- Holds one end of a balance spring out to the side of a lamp's elbow.
- Datum: the outer face of the elbow's steel plate, on the axis of an M4 screw that runs through plate and part.
- The spring's end loop is 1.1 mm wire, 7.8 mm inside. It must hang with its wire centred 9 mm out from the datum.
- Beyond the part, the screw's head or a washer, each 8 mm across, clamps it against the plate.
- The spring pulls sideways with up to 27 N and swings through about 135 degrees as the arm moves. The loop must not creep along the part.
- Visible, dry indoor air.
- Quantity: 60,000 a year.

The loop needs a groove, but a groove cut into a solid spool would be an undercut. I form only one side of it. A shoulder 7.5 mm across and 8 long stands on the plate, then a neck 6 mm across and 2 long; the screw's head or the washer makes the other wall. The neck's middle lies 9 mm out, where the wire belongs, and leaves it 0.9 mm of side play to swing freely.

With no undercut it can be cold headed from C10C wire and pierced 4.2 mm for the screw, which wastes little steel at this number. The step of 0.75 mm holds the wire while the spring pulls it down on the neck. The shoulder's edges have 0.5 mm radii, and the piece is chromed.

The part in CadQuery (millimetres):

```python
"""Elbow spool."""

import cadquery as cq

EDGE = 0.5  # radius on the shoulder's two edges
BAR = 10
PLATE_T = 1.5
WASHER_T = 1.5
SPOOL_D = 7.5
SPOOL_END = 18
SPOOL_NECK, SPOOL_NECK_L, SPOOL_BORE = 6, 2, 4.2
GAP = BAR + 2 * WASHER_T  # between the plates
OUTER = GAP / 2 + PLATE_T
length = SPOOL_END - OUTER

neck = cq.Workplane("XY").circle(SPOOL_NECK / 2).extrude(length)

result = (
    cq.Workplane("XY")
    .circle(SPOOL_D / 2)
    .extrude(length - SPOOL_NECK_L)
    .edges("%CIRCLE")
    .fillet(EDGE)
    .union(neck)
    .faces(">Z")
    .workplane()
    .hole(SPOOL_BORE)
)
```
